- Guards the rope drum under a cargo drone, and keeps slack rope on it.
- Datum: the drum's upright axis, at the underside of the winch plate; x right, y forward.
- Plate: 282 mm across, with four M4 threads on a 268 mm circle, at 45 degrees to x.
- Drum: flanges 237 mm across, from 44 to 118 mm below the plate. It turns at up to 112 rpm.
- Rope: 5 mm. It leaves through a moving eye at x = -50, y = 127, which travels 57 mm up and down, centred 81 mm below the plate.
- The motor's cable leaves toward -x, 12 mm below the plate.
- The cage must stay within 150 mm of the plate, for ground clearance.
- Crews want to see how the rope lies. Rain must run out.
- 2,000 a year.

A cup with windows does all of it in one moulding, in glass-filled nylon with 2.5 mm walls.

The gap to the drum matters most. It is 1.3 mm at the lower flange and about 4 mm at the upper one, less than the rope's 5 mm, so a slack turn can't slip over a flange and jam. The floor ends 138 mm below the plate.

Eight windows, at least 64 mm high, cover the rope's 57 mm of travel and its thickness. They are set so that one faces the eye, and the others show how the rope lies. Windows in a side wall normally need slides in the mould. Here the wall leans outward toward the top, and if the two mould halves met on a slant across each window, the mould could simply open up and down. That doesn't work: the wall leans out by 2.6 mm over a window's height and is 2.5 mm thick, which would leave the meeting faces only 0.1° from the mould's travel. They would scrape and let flash through. They need about 3°, and a wall that leans enough for that would stand 8 mm off the upper flange, more than the rope's 5 mm. So the mould has four slides, which move out to the front, the back and both sides, and each forms two windows. All sides of a window open outward by 1° along its slide's travel, so that the slide comes free.

The rim is a flange 3.5 mm thick for the four screws, with a notch for the cable. Four 6 mm holes drain the floor.

The model, in FreeCAD:

```python
"""Drum cage. z is the drum's axis; the underside of the winch plate is at z = 424."""

import math
import FreeCAD as App
import Part
from FreeCAD import Vector

DRAIN_D = 6  # the holes that let rain out
TRAY_Z = 430
WINCH_T = 6
WINCH_R = 141
CAGE_PCR = 134
WINCH_Z = TRAY_Z - WINCH_T
CAGE_DRAIN_PCR = 85
CAGE_TOP, CAGE_KNEE, CAGE_FOOT, CAGE_WINDOW = (127, WINCH_Z - 3.5), (122, 298), (98, 286), (311, 375)
SHELL = 2.5
ORIGIN, Y_AXIS, Z_AXIS = Vector(0, 0, 0), Vector(0, 1, 0), Vector(0, 0, 1)


def tan(a):
    return math.tan(math.radians(a))


def outline(points):
    """A closed face in the XZ plane through points (x, z) or (x, z, corner radius)."""
    corners = [Vector(p[0], 0, p[1]) for p in points]
    bends = []
    for i, p in enumerate(points):
        corner = corners[i]
        if len(p) < 3:
            bends.append([corner])
            continue
        back = (corners[i - 1] - corner).normalize()
        ahead = (corners[(i + 1) % len(corners)] - corner).normalize()
        half = back.getAngle(ahead) / 2
        reach = p[2] / math.tan(half)
        middle = corner + (back + ahead).normalize() * (p[2] / math.sin(half) - p[2])
        bends.append([corner + back * reach, middle, corner + ahead * reach])
    edges = []
    for i, bend in enumerate(bends):
        edges.append(Part.makeLine(bends[i - 1][-1], bend[0]))
        if len(bend) == 3:
            edges.append(Part.Arc(*bend).toShape())
    return Part.Face(Part.Wire(edges))


def turned(profile):
    """A profile of (radius, z) revolved about z."""
    return outline(profile).revolve(ORIGIN, Z_AXIS, 360)


def block(length, width, z0, z1, draft):
    """A rectangle extruded down from z0 to z1, narrowing by its draft."""
    x, y, inset = length / 2, width / 2, (z0 - z1) * tan(draft)
    wedge = Part.makeWedge(-x, -z0, -y, -y + inset, -x + inset, x, -z1, y, y - inset, x - inset)
    return wedge.rotated(ORIGIN, Vector(1, 0, 0), -90)


CLEAR = {3: 3.4, 4: 4.5, 5: 5.5, 6: 6.6, 8: 9}
ACTUATOR_LEAD_Z = 412


def cage_radius(z):
    return CAGE_KNEE[0] + (CAGE_TOP[0] - CAGE_KNEE[0]) * (z - CAGE_KNEE[1]) / (CAGE_TOP[1] - CAGE_KNEE[1])


(top_r, top), (knee_r, knee), (foot_r, foot), (low, high) = CAGE_TOP, CAGE_KNEE, CAGE_FOOT, CAGE_WINDOW
cage = turned([(0, foot), (foot_r, foot, 14), (knee_r, knee, 14), (top_r, top), (WINCH_R - 2.1, top), (WINCH_R - 2, WINCH_Z), (cage_radius(WINCH_Z) - SHELL, WINCH_Z),
               (cage_radius(knee + 1.5) - SHELL, knee + 1.5, 11.5), (foot_r - 0.6, foot + SHELL, 11.5), (0, foot + SHELL)])

cuts = []
window = block(high - low + 2, 68, 140, 85, draft=1).rotated(ORIGIN, Y_AXIS, 90)
for i in range(4):
    for s in (-1, 1):
        # windows, two to a slide, which narrow inward along its travel
        cuts.append(window.translated(Vector(0, s * 45, (low + high) / 2)).rotated(ORIGIN, Z_AXIS, 90 * i))

# the cable's way out
cuts.append(block(40, 22, WINCH_Z, ACTUATOR_LEAD_Z - 10, draft=3).translated(Vector(-top_r, 0, 0)))

screw_hole = Part.makeCylinder(CLEAR[4] / 2, WINCH_Z - top, Vector(CAGE_PCR, 0, top))
drain = Part.makeCone(DRAIN_D / 2 - SHELL * tan(1), DRAIN_D / 2, SHELL, Vector(CAGE_DRAIN_PCR, 0, foot))
for i in range(4):
    cuts.append(screw_hole.rotated(ORIGIN, Z_AXIS, 45 + 90 * i))
    cuts.append(drain.rotated(ORIGIN, Z_AXIS, 45 + 90 * i))

result = cage.cut(cuts)
Part.show(result)
```
